The higher power of a stereo microscope uses two lenses for each eye. This part holds one such set in line and is turned once, in the factory, to focus it. Distances run along the light path from the object.

- Front lens: 8 mm wide, 3 mm thick at its edge, starting at 76 mm.
- Rear lens: 8 mm wide, 2 mm thick, starting at 116 mm.
- Clear beam between them: at least 7.3 mm.
- Mounting ring: M10 x 0.5 internal thread from 90 to 95 mm. The part enters it from the object's side.
- Focusing: at least 1 mm either way, with the ring's thread fully engaged.
- Access: only below the turret's underside, at 87.6 mm.
- Room: a 10.5 mm hole above the ring and a ceiling at 120.7 mm. Keep 72 mm free above the object.
- Inner walls must not reflect.
- Indoors; 20,000 a year.

Two lenses 40 mm apart need a common axis, so one turned tube holds both. Thread, bore and rear seat are cut in one chucking. Brass takes the fine thread cleanly, and black paint dulls the inside.

The tube is 44 mm long. Each end has an 8.05 mm seat that lets its lens lie 1 mm inside the rim, where the glass is protected. The 7.4 mm bore leaves a shoulder behind each lens and passes the beam.

The body is 9.3 mm wide, so its rear part slips through the ring's thread. Only the middle carries M10 x 0.5. That thread is 8.5 mm long for a 5 mm ring, which, less the chamfers, allows 1.1 mm of focusing away from the object and 1.6 mm toward it. One turn moves the lenses 0.5 mm.

A 1.5 mm cross hole takes a pin for turning the cell. It sits 80.5 mm from the object, just behind the front lens and below the turret's underside, where the pin can reach it.

CAD program (FreeCAD, mm):

```python
"""Long cell."""

import FreeCAD as App
import Part
from FreeCAD import Vector

CELLS = {4: (75, 76, 119, 95), 2: (84, 92, 101.5, 99.5)}  # power: distances from the object to the cell's front, its lens, its back, and the ring's seat
CELL_D = 9.3
CELL_BORE = 7.4
CELL_M = 10
CELL_GRIP = 1.5
OBJECTIVE_D = 8
CENTRING_H = 5


def profile(*points):
    """A lathe profile of (r, z); a third number breaks that corner by so much."""
    out = []
    for before, p, after in zip((points[-1], *points), points, (*points[1:], points[0])):
        here = Vector(p[0], 0, p[1])
        if len(p) > 2:
            out += [here + (Vector(q[0], 0, q[1]) - here).normalize() * p[2] for q in (before, after)]
        else:
            out.append(here)
    return out


CELL_SEAT = OBJECTIVE_D / 2 + 0.025
CELL_THREAD = {power: (seat - CENTRING_H - 1.5, seat + 2) for power, (*_, seat) in CELLS.items()}
CELL = {power: profile((CELL_SEAT, front), (CELL_D / 2, front, 0.2), (CELL_D / 2, low), (CELL_M / 2, low + 0.35), (CELL_M / 2, high - 0.35), (CELL_D / 2, high),
                       *([(CELL_D / 2, back, 0.2), (CELL_SEAT, back), (CELL_SEAT, back - 3), (CELL_BORE / 2, back - 3)] if power == 4 else [(CELL_BORE / 2, back)]),
                       (CELL_BORE / 2, glass + 3), (CELL_SEAT, glass + 3)) for power, (front, glass, back, _) in CELLS.items() for low, high in [CELL_THREAD[power]]}


def turn(points):
    """Revolves a profile of (r, z) about the z axis."""
    section = Part.Face(Part.makePolygon(points + [points[0]]))
    return section.revolve(Vector(0, 0, 0), Vector(0, 0, 1), 360)


def cell_grip(power):
    z = CELLS[power][0] + CELL_GRIP + 4 * (power == 4)
    return Part.makeCylinder(CELL_GRIP / 2, CELL_D + 2, Vector(0, -CELL_D / 2 - 1, z), Vector(0, 1, 0))


power = 4

cell = turn(CELL[power])
cell = cell.cut(cell_grip(power))  # for the pin that turns it

result = cell
Part.show(result)
```
